Half a turn of a shaft must raise the contacts of a busway plug-in unit by 26 mm. Design the crank between that shaft and the pin that drives the contact carriage.

The shaft has an 11 mm square, its corners turned to 14 mm diameter. The pin is a plain 8 mm dowel, 14 mm long. It passes inward through a curved slot in the 2.5 mm end wall into the carriage, whose plate lies 4.75 to 7.75 mm behind the wall's outer face. The slot's ends stop the pin after half a turn.

The crank turns in front of the wall. A clip on its shaft leaves 6.7 mm of depth; a cover allows 21.5 mm from the axis where the pin sweeps.

Moving the contacts takes up to 440 N. Worse, a user may lean on the 195 mm spanner at a stop: 200 N, 39 N m. Dry indoor service; 1,500 a year.

A 26 mm lift in half a turn fixes the throw at 13 mm. The crank is a flat plate of 6 mm S355, laser-cut and zinc plated: a 28 mm disc round the shaft with a 16 mm wide arm for the pin. It reaches 13 + 8 = 21 mm, inside the cover's 21.5.

The stop sets the thickness. There the pin carries 39 N m / 13 mm = 3,000 N, and it meets the wall up to 4.95 mm from the middle of its hole in the crank, which can slide 0.7 mm off the wall before it meets the clip. The pressure at the hole's edge is then 6 x 3,000 x 4.95 / (8 x 6²) + 3,000 / (8 x 6) = 372 MPa, 5% over the steel's 355. The edge yields a little, but the hole holds: with 355 MPa on 3.53 mm of its depth and, the other way, on the remaining 2.47 mm, it carries the 3,000 N and a moment of 8 x 355 x 3.53 x 2.47 = 24.8 N m, against 3,000 x 4.95 = 14.9 N m. At 5 mm thick the crank could slide 1.7 mm, and the pressure would be 566. The clip leaves no room for much more than 6 mm.

The pin's hole is reamed to 7.97 mm, so the dowel presses in and needs no head. The square hole is 11.2 mm, which slips over the shaft with 0.1 mm at each side.

CAD program (OpenSCAD, mm):

```openscad
// Assist crank.

$fn = 96;

TIGHT = 0.03;
THROW = 13;
CRANK_T = 6;
CRANK_PIN_D = 8;
SQUARE = 11;

// A rounded rectangle, centred on the origin.
module rounded_rectangle(wide, long, radius) {
    offset(r = radius)
        square([wide - 2 * radius, long - 2 * radius], center = true);
}

// A round-ended bar or slot from a to b.
module arm(a, b, wide) {
    hull() {
        translate(a) circle(d = wide);
        translate(b) circle(d = wide);
    }
}

module crank() {
    linear_extrude(height = CRANK_T)
        difference() {
            union() {
                circle(r = 14);
                arm([0, 0], [-THROW, 0], 16);
            }
            rounded_rectangle(SQUARE + 0.2, SQUARE + 0.2, 1);
            translate([-THROW, 0]) circle(d = CRANK_PIN_D - TIGHT);
        }
}

crank();
```
